Users of a small three-jaw power chuck bolt on top jaws and machine them to fit each job. Distances are from the spindle axis with the chuck open; height 0 is the pitch plane of the serration.
- Master jaw: 1.5 mm x 60° serration from 18 to 67.5 mm, with a 10 mm slot along its middle.
- A T-nut, 9.96 mm wide, stands 3 mm above height 0. Two M8x20 screws enter it at 44 and 58 mm, and need at least 8 mm of thread.
- As delivered, the three tips must admit 15 mm bar when open, and close without touching each other.
- Grip 5.7 kN per jaw, radially. Jaw stroke 2.1 mm.
- Room: up to 40 mm high, and within 75 mm of the axis.
- Coolant and chips; 3,000 a year.

Because the user bores this jaw, it must stay soft. C45, milled from bar, cuts easily and is strong enough for a serration.

The block is 60 x 24 x 30 mm, which leaves plenty of metal to bore away. A 120° point lets three jaws close toward the centre side by side. Its 3 mm flat starts 8 mm off axis, so the open tips admit 16 mm. Three grooves cross the point.

As delivered, about 31 teeth engage and carry the radial grip, so the screws only clamp. Their heads sit 18 mm down, on seats at height 12. An M8x20 then reaches 8 mm below the pitch plane and fills 11 mm of nut. A slot 3.5 mm deep clears the nut's neck and leaves 8.5 mm of steel under each head. The toothed foot is shorter than the block, with a step under each end.

The model, in CadQuery:

```python
"""Top jaw."""

from math import radians, tan
import cadquery as cq

SERRATION_PITCH = 1.5
SERRATION_ANGLE = 60
SERRATION_CREST = 0.45
SERRATION_ROOT = SERRATION_PITCH / 4 / tan(radians(SERRATION_ANGLE / 2))
MASTER_X = 18
SLOT_W = 10
JAW_X, JAW_L, JAW_W, JAW_H, JAW_CHAMFER = 8, 60, 24, 30, 0.6
JAW_END = JAW_X + JAW_L
NOSE_W, NOSE_ANGLE = 3, 120
NOSE_X = JAW_X + (JAW_W - NOSE_W) / 2 / tan(radians(NOSE_ANGLE / 2))
NOSE_GROOVES, NOSE_GROOVE_Z, NOSE_GROOVE_PITCH, NOSE_GROOVE_W, NOSE_GROOVE_DEPTH = 3, 8.5, 6.5, 3, 2
JAW_TEETH, JAW_STEP = 33, 6
JAW_BASE_X = MASTER_X - 1.5 * SERRATION_PITCH
JAW_BASE_END = JAW_BASE_X + JAW_TEETH * SERRATION_PITCH
JAW_SLOT_DEPTH = 3.5
JAW_SCREW_X = 44
JAW_SCREW_PITCH = 14
JAW_SEAT = 12
JAW_COUNTERBORE = 13.5
JAW_SCREWS = (JAW_SCREW_X, JAW_SCREW_X + JAW_SCREW_PITCH)
CLEARANCE = {4: 4.5, 6: 6.6, 8: 9}


def serration(start, teeth, side):
    """Zigzag of a serration from crest to crest; side is 1 for teeth that point up."""
    half = (SERRATION_ROOT + SERRATION_CREST) * tan(radians(SERRATION_ANGLE / 2))
    points = [(start, side * SERRATION_CREST)]
    for k in range(teeth):
        x = start + (k + 0.5) * SERRATION_PITCH
        points += [(x - half, side * SERRATION_CREST), (x, -side * SERRATION_ROOT), (x + half, side * SERRATION_CREST)]
    return points + [(start + teeth * SERRATION_PITCH, side * SERRATION_CREST)]


JAW_PLAN = [(JAW_X, -NOSE_W / 2), (NOSE_X, -JAW_W / 2), (JAW_END, -JAW_W / 2), (JAW_END, JAW_W / 2), (NOSE_X, JAW_W / 2), (JAW_X, NOSE_W / 2)]
NOSE_GROOVE_FLOORS = [NOSE_GROOVE_Z + k * NOSE_GROOVE_PITCH for k in range(NOSE_GROOVES)]
JAW_BORE_CHAMFER = 0.2

base = (
    cq.Workplane("XZ")
    .polyline([*serration(JAW_BASE_X, JAW_TEETH, -1), (JAW_BASE_END, JAW_STEP), (JAW_BASE_X, JAW_STEP)])
    .close()
    .extrude(JAW_W / 2, both=True)
)
slot = cq.Workplane("XY").box(2 * JAW_END, SLOT_W, 2 * JAW_SLOT_DEPTH)
nose_grooves = (
    cq.Workplane("XY")
    .pushPoints([(JAW_X, 0, z) for z in NOSE_GROOVE_FLOORS])
    .box(2 * NOSE_GROOVE_DEPTH, JAW_W, NOSE_GROOVE_W, centered=(True, True, False))
)
screws = [(x, 0) for x in JAW_SCREWS]

jaw = (
    cq.Workplane("XY", origin=(0, 0, JAW_STEP))
    .polyline(JAW_PLAN)
    .close()
    .extrude(JAW_H - JAW_STEP)
    .faces(">Z")
    .chamfer(JAW_CHAMFER)
    .union(base)
    .cut(slot)
    .cut(nose_grooves)
    .faces(">Z")
    .workplane(origin=(0, 0, JAW_H))
    .pushPoints(screws)
    .cboreHole(CLEARANCE[8], JAW_COUNTERBORE, JAW_H - JAW_SEAT)
    .pushPoints(screws)
    .cskHole(CLEARANCE[8], JAW_COUNTERBORE + 2 * JAW_BORE_CHAMFER, 90, depth=JAW_H - JAW_SEAT)
)

result = jaw
```
